This is the frame of a small electric rod actuator. A piston slides inside it and customers bolt it to their machines. Distances run from the front face.

- Rod axis 18 mm above the mounting face; top below 40 mm.
- Front: four M4, 7 deep, on a 25.5 mm square.
- Underside: M4, 5.5 deep, in rows 23 apart at 15, 47 and 155; two 3 mm dowels 23 apart at 31.
- Front cover: 26.96 diameter, from 3.4 to 13, kept by a DIN 472 27 × 1.2 ring.
- Bearing holder: 26.96 diameter, front face at 159.
- Motor block: against the rear face at 168.5, four M4 reaching 6.5 in, 25.5 square.
- Piston guide: 22.67 diameter, four keys at 45°, 3.65 wide, reaching 12.55 from the axis.
- Two 4 mm round magnetic switches each side.
- 130 N along the axis, 0.8 N m of twist.
- 3,000 a year.

Nearly everything the brief asks for runs the full length: bore, key tracks, switch grooves, screw bosses and feet. At 3,000 a year that is 505 m of profile, so I extrude it in 6063-T6, which also lets the switches sense a magnet inside.

The 23 mm bore and the 4 mm tracks stay as extruded. Both 27 mm seats are bored central to that bore, so cover, piston and screw share one axis. The front seat is 13 deep with the ring groove 2.1 from the face; the rear seat is 9.5 deep.

The tracks lie at 45°, near the foot screws. With 5.5 mm of thread and a 7 mm drill depth, 1.9 mm of metal remains between those holes and the tracks. The tightest place is between ring groove and switch groove, at 0.86 mm. One dowel hole is round and the other is a 4 mm slot pointing at it, which takes up pitch errors. The outside is anodised.

CAD program (CadQuery, mm):

```python
"""Body, built along Z from its front face at Z = 0, with the rod axis on Z and the mounting face at Y = -18.

Names that end in _X are distances from the front face, so they run along Z.
"""

import math
import cadquery as cq

AXIS_HEIGHT = 18
LEAD_IN = 0.3  # chamfer on seats and spigots
M4 = 4
BODY_L = 168.5
BODY_W = 34
BARREL_R = 17.35
CORNER_PITCH = 25.5  # front mounting face: 4 x M4, 7 deep
BOSS_R = 3.55
BODY_TOP = CORNER_PITCH / 2 + BOSS_R
FOOT_PITCH, FOOT_W, FOOT_FLARE = 23, 6, 15
SWITCH_D, SWITCH_AT = 4, (14.9, 8.3)  # grooves for 4 mm round auto switches
VALLEY_R, EDGE_R = 1, 0.4
BORE_D = 23  # as extruded; both seats are bored central to it
TRACK_W, TRACK_REACH = 4, 12.8  # four tracks against turning
FRONT_SEAT_D, FRONT_SEAT_L = 27, 13
RING_GROOVE_D, RING_GROOVE_W, RING_GROOVE_X = 28.4, 1.3, 2.1  # DIN 472 groove for a 27 bore
REAR_SEAT_D, REAR_SEAT_L = FRONT_SEAT_D, 9.5
FRONT_TAP_L, FRONT_DRILL_L = 7, 9.5
REAR_TAP_L, REAR_DRILL_L = 7.6, 9.2
FOOT_HOLES_X = (15, 47, 155)  # underside mounting face: 6 x M4, 5.5 deep
FOOT_TAP_L, FOOT_DRILL_L = 5.5, 7
DOWEL_X, DOWEL_D, DOWEL_SLOT, DOWEL_DEPTH = 31, 3, 4, 3  # for 3 mm dowels; the slot points at the hole


def sharp_corners(sketch, least=25):
    """Select the vertices at which an outline turns by more than so many degrees."""
    ways = {}
    for edge in sketch.reset().edges().vals():
        for end, sign in ((0, 1), (1, -1)):
            key = tuple(round(c, 3) for c in edge.positionAt(end).toTuple())
            ways.setdefault(key, []).append(edge.tangentAt(end) * sign)

    def is_sharp(v):
        a, b = ways[tuple(round(c, 3) for c in v.toTuple())][:2]
        return math.degrees(a.getAngle(b)) < 180 - least

    return sketch.reset().vertices().filter(is_sharp)


def body_section():
    """The extruded section: flattened barrel, four screw bosses, two feet, four switch grooves, tracked bore."""
    corner, flare = CORNER_PITCH / 2, (AXIS_HEIGHT - CORNER_PITCH / 2) * math.tan(math.radians(FOOT_FLARE))
    foot = [
        (-FOOT_W / 2, -AXIS_HEIGHT),
        (FOOT_W / 2, -AXIS_HEIGHT),
        (FOOT_W / 2 + flare, -corner),
        (-FOOT_W / 2 - flare, -corner),
        (-FOOT_W / 2, -AXIS_HEIGHT),
    ]
    section = (
        cq.Sketch()
        .circle(BARREL_R)
        .rect(BODY_W, 2 * BODY_TOP, mode="i")
        .rarray(CORNER_PITCH, CORNER_PITCH, 2, 2)
        .circle(BOSS_R)
        .reset()
        .rarray(CORNER_PITCH, corner + SWITCH_AT[1], 2, 2)
        .rect(2 * BOSS_R, corner - SWITCH_AT[1])
        .reset()
        .push([(-FOOT_PITCH / 2, 0), (FOOT_PITCH / 2, 0)])
        .polygon(foot)
        .reset()
        .clean()
        .rarray(2 * SWITCH_AT[0], 2 * SWITCH_AT[1], 2, 2)
        .circle(SWITCH_D / 2, mode="s")
        .reset()
        .clean()
    )
    section = sharp_corners(section).filter(lambda v: v.Y > corner).fillet(VALLEY_R).reset()
    section = section.circle(BORE_D / 2, mode="s")
    for turn in (45, -45):
        section = section.rect(2 * TRACK_REACH, TRACK_W, angle=turn, mode="s")
    return sharp_corners(section.clean()).fillet(EDGE_R).reset()


def tapped_hole(places, d, pitch, thread, drilled):
    """A blind tapped hole down from each place: the thread at its major diameter, then the tap drill."""
    tap = places.circle(d / 2).extrude(-thread)
    drill = places.circle((d - pitch) / 2).extrude(-drilled)
    return tap.union(drill)


front = cq.Workplane("YX")
rear = cq.Workplane("XY", origin=(0, 0, BODY_L))
underside = cq.Workplane("XZ", origin=(0, -AXIS_HEIGHT, 0))

body = cq.Workplane("XY").placeSketch(body_section()).extrude(BODY_L)
body = body.cut(cq.Workplane("XY").circle(FRONT_SEAT_D / 2).extrude(FRONT_SEAT_L))
body = body.cut(cq.Workplane("XY", origin=(0, 0, RING_GROOVE_X)).circle(RING_GROOVE_D / 2).extrude(RING_GROOVE_W))
body = body.cut(rear.circle(REAR_SEAT_D / 2).extrude(-REAR_SEAT_L))
body = (
    body.faces("<Z or >Z")
    .edges("%CIRCLE")
    .filter(lambda e: abs(2 * e.radius() - FRONT_SEAT_D) < 1e-3)
    .chamfer(LEAD_IN)
)

body = body.cut(tapped_hole(front.rarray(CORNER_PITCH, CORNER_PITCH, 2, 2), M4, 0.7, FRONT_TAP_L, FRONT_DRILL_L))
body = body.cut(tapped_hole(rear.rarray(CORNER_PITCH, CORNER_PITCH, 2, 2), M4, 0.7, REAR_TAP_L, REAR_DRILL_L))
foot_holes = [(side * FOOT_PITCH / 2, x) for x in FOOT_HOLES_X for side in (-1, 1)]
body = body.cut(tapped_hole(underside.pushPoints(foot_holes), M4, 0.7, FOOT_TAP_L, FOOT_DRILL_L))

# dowel hole and slot
body = body.cut(underside.pushPoints([(FOOT_PITCH / 2, DOWEL_X)]).circle(DOWEL_D / 2).extrude(-DOWEL_DEPTH))
body = body.cut(underside.pushPoints([(-FOOT_PITCH / 2, DOWEL_X)]).slot2D(DOWEL_SLOT, DOWEL_D).extrude(-DOWEL_DEPTH))

result = body
```
